A machine's lid is lifted by a gas spring on each side. This part ties the spring's ball stud to the lid's frame.

- Datum: the stud's axis, which is horizontal and points outward.
- The lid's frame is a 20 x 20 steel tube. Its underside is 16.5 above the datum, and the part is joined to it for good.
- The stud has an M8 thread, 9 long. It seats on a face flush with the tube's outer side, and the ball's centre is 11 beyond that face.
- The spring pushes with 600 N. As the lid swings through 70 degrees, the push stays within about 6 degrees of the tube's direction.
- Painted with the lid.
- Quantity: 600 a year.

The stud needs a full thread, so I take 10 mm plate: 9 mm of thread fits with 1 to spare. S235 welds well to the lid's tube.

The ball's centre is 11 + 5 = 16 from the middle of the plate, so the spring twists the lug with 600 x 16 = 9.6 N m. Just above the threaded hole the section is about 31 x 10, and the shear stress is 9600 / (0.27 x 31 x 10²) = 11 N/mm², low for this steel.

The outline widens from 24 at the bottom to 36 at the tube. That gives a longer weld against the push along the tube, which acts 16.5 below it. Laser cutting makes the outline, a drill press the thread, which is masked before powder coating.

The part in CadQuery (millimetres):

```python
"""Strut lug."""

import cadquery as cq

THIN = 1.5
TOP_Z = 910
STILE = 20
STRUT_Z = 872
LUG_W = 36
LUG_T = 10

top = TOP_Z - THIN - STILE - STRUT_Z
lug = (
    cq.Workplane("YZ")
    .polyline([(12, -13), (LUG_W / 2, top), (-LUG_W / 2, top), (-12, -13)])
    .close()
    .extrude(LUG_T / 2, both=True)
    .edges("|X")
    .fillet(2)
    .faces(">X")
    .workplane(origin=(0, 0, 0))
    .hole(8)
)

result = lug
```
